A thermostat has to feel the floor of a cold steel tub, under the cream. Its sensing tube is 2 mm thick and must push in, and come out again, from the warm space below, after the tub has been foamed in.

Take the tub's centre and the deck's top as datum. The tub's underside is at height 20 and its side wall at x −83. Cooling pipes of 6 mm run under the floor along y 48 and y 86. The deck is 2 mm thick, and a rubber grommet of 6 mm bore awaits your part at (−86,67). The tube's tip should lie near the middle of the tub's width. Foam at low pressure surrounds the part, and there is no other load. Yearly quantity 1,500.

The sensing tube needs a smooth channel through the foam that also conducts well to the floor. A bent copper pipe of 6 × 0.8 mm gives both. It can be soldered to the tub, and its 4.4 mm bore lets a 2 mm tube slide round the bend.

The pipe lies against the floor along y 67, midway between the two cooling pipes, 13 mm from each face to face. So it reads the floor and not one of the pipes. It runs from x −86 to the middle of the tub.

One bend of 19 mm radius turns it down. The bend starts level with the deck's underside, so the pipe goes through the grommet almost straight. The mouth ends 16 mm below the deck's top, where the tube can be fed in. The inner end must be closed before foaming.

The model, in FreeCAD:

```python
"""Sensor pocket. x and y count from the tub's centre; z counts from the counter under the machine's feet,
259 mm below the deck's top."""

import FreeCAD as App
import Part
from FreeCAD import Vector

PANEL = 1
FOOT_L = 24
FOOT_H = FOOT_L + PANEL
DECK_H = 234
TUB_W = 164
TUB_R = 15
FOAM_FLOOR = 20
DECK_Z = FOOT_H + DECK_H
TUB_Z = DECK_Z + FOAM_FLOOR + PANEL
PIPE_D = 6
PIPE_WALL = 0.8
COIL_X, COIL_R = (size + PANEL + PIPE_D / 2 for size in (TUB_W / 2, TUB_R))
PASS_Y = [-28 + 2 * COIL_R * k for k in range(4)]
PASS_Z = TUB_Z - PANEL - PIPE_D / 2
SENSOR_AT = (-COIL_X, PASS_Y[3] - COIL_R)
POCKET_Z = DECK_Z - 16


def ring(centre, normal):
    outer, inner = (
        Part.Face(Part.Wire(Part.makeCircle(radius, centre, normal)))
        for radius in (PIPE_D / 2, PIPE_D / 2 - PIPE_WALL)
    )
    return outer.cut(inner).Faces[0]


bend_start = Vector(*SENSOR_AT, PASS_Z - COIL_R)
bend_centre = bend_start + Vector(COIL_R, 0, 0)
bend_end = bend_centre + Vector(0, 0, COIL_R)

riser = ring(Vector(*SENSOR_AT, POCKET_Z), Vector(0, 0, 1)).extrude(Vector(0, 0, bend_start.z - POCKET_Z))
bend = ring(bend_start, Vector(0, 0, 1)).revolve(bend_centre, Vector(0, 1, 0), 90)
run = ring(bend_end, Vector(1, 0, 0)).extrude(Vector(-bend_end.x, 0, 0))

result = riser.multiFuse([bend, run]).removeSplitter()
Part.show(result)
```
